Twenty uprights a year stand between the legs of a conveyor frame on its aisle side, two in each conveyor. Each is welded between a low rail and a top rail, both 50 mm wide with corners rounded to 6 mm; with the low rail's top as datum, the top rail's underside is at 505 mm. Two panels meet on the outer face, each held there by an M5 screw at 251 mm, 12.25 mm to either side of the centre line. On one upright of the two, the inner face carries a connection plate of about 5 kg on M5 screws at 190 and 310 mm, with an earth terminal's M5 screw at 140 mm. Both uprights should be interchangeable. The frame is powder coated.

One drawing serves both places, so every upright gets the connection plate's holes, and on one of them they stay unused. That avoids a second part number and a mix-up in the welding jig.

The upright is 50 mm square S235 tube with a 2.5 mm wall, sawn to 505 mm, the whole distance between the rails. Its two cross walls stand on the rails' flats. Its inner and outer walls lie over the rails' rounded corners, where the weld has to fill a gap that opens from 1.1 mm at the wall's inside to 6 mm at its outside. The loads are small: a few kilograms and the stiffness of two panel edges.

All five screws need threads in a tube that welding closes. They get 7 mm holes through one wall for M5 blind rivet nuts: two on the outer face, 24.5 mm apart across the panel seam, and three in line on the inner face. A 4 mm vent in the inner face lets air out during welding.

Powder coat insulates. On the upright that carries the connection plate, a 20 mm circle round the hole at 140 mm is therefore masked before coating, so that the earth terminal bears on bare steel.

The part in build123d (millimetres):

```python
"""Near upright, drawn lying along X about its middle: +X is up, the low rail's top is at X = -252.5, and the outer face is on -Y."""

from build123d import *

RIGHT = (1, 0, 0)
BACK = (0, 1, 0)
FRONT = (0, -1, 0)
UP = (0, 0, 1)
DOWN = (0, 0, -1)
BOTH = (-1, 1)
STANDING = (Align.CENTER, Align.CENTER, Align.MIN)
CUT = Mode.SUBTRACT
RIVET_NUT_D = 7
TUBE, TUBE_R = 50, 6
TUBE_WALL = 2.5
VENT = 4  # lets the air out of each tube in welding
FRAME_L = 2800
FRAME_H = 725
SPAN = FRAME_L - TUBE
BAY = SPAN / 4
TOP_Z, LOW_Z = FRAME_H - TUBE / 2, 145
UPRIGHT_L, UPRIGHT_Z = TOP_Z - LOW_Z - TUBE, (TOP_Z + LOW_Z) / 2
PANEL_W = 683
PANEL_Z = 421
PANEL_EDGE = 10
PANEL_U = PANEL_W / 2 - PANEL_EDGE
SEAM = BAY / 2 - PANEL_U
HOOKUP_Z = 420
HOOKUP_SCREWS = (-60, 60)
EARTH_V = -110


def at(origin, z=UP, x=None, side=1):
    """A place with its Z and X directions; side -1 gives its twin on the left."""
    flip = lambda v: Vector(side * Vector(v).X, Vector(v).Y, Vector(v).Z)
    x = x or (BACK if abs(Vector(z).X) > 0.7 else RIGHT)
    across = Vector(x) - Vector(z) * Vector(x).dot(Vector(z))
    return Plane(flip(origin), flip(across), flip(z)).location


def boss(d, spots, length, way=UP, mode=Mode.ADD):
    with Locations(*[at(spot, way) for spot in spots]):
        Cylinder(d / 2, length, align=STANDING, mode=mode)


def drill(d, spots, depth, way=DOWN):
    boss(d, spots, depth, way, CUT)


def outline(corners, plane=Plane.XY):
    """A face through corners (u, v) or (u, v, radius)."""
    with BuildSketch(mode=Mode.PRIVATE) as sketch:
        Polygon(*[c[:2] for c in corners], align=None)
        for u, v, radius in (c for c in corners if len(c) == 3):
            fillet(sketch.vertices().sort_by_distance((u, v, 0))[0], radius)
    return plane * sketch.sketch.face()


def prism(corners, start, end, plane=Plane.XY, mode=Mode.ADD):
    extrude(outline(corners, plane.offset(start)), end - start, dir=plane.z_dir, mode=mode)


def oblong(u0, u1, v0, v1, radius):
    return [(u0, v0, radius), (u1, v0, radius), (u1, v1, radius), (u0, v1, radius)]


def tube(length, mitres=()):
    """Square tube along X, vented on +Y; a mitred end is longest on -Y."""
    half = TUBE / 2
    prism(oblong(-half, half, -half, half, TUBE_R), -length / 2, length / 2, Plane.YZ)
    room = half - TUBE_WALL
    prism(oblong(-room, room, -room, room, TUBE_R - TUBE_WALL), -length / 2, length / 2, Plane.YZ, CUT)
    for end in mitres:
        tip = length / 2 + half
        prism([(end * tip, -TUBE), (end * tip, TUBE), (end * (tip - 2 * TUBE), TUBE)], -TUBE, TUBE, mode=CUT)
    drill(VENT, [(0, half, 0)], TUBE_WALL, FRONT)


def panel_holes(spots):
    drill(RIVET_NUT_D, [(x, -TUBE / 2, z) for x, z in spots], TUBE_WALL, BACK)


with BuildPart() as part:
    tube(UPRIGHT_L)
    panel_holes([(PANEL_Z - UPRIGHT_Z, k * SEAM) for k in BOTH])
    drill(RIVET_NUT_D, [(HOOKUP_Z + z - UPRIGHT_Z, TUBE / 2, 0) for z in (*HOOKUP_SCREWS, EARTH_V)], TUBE_WALL, FRONT)

result = part.part
```
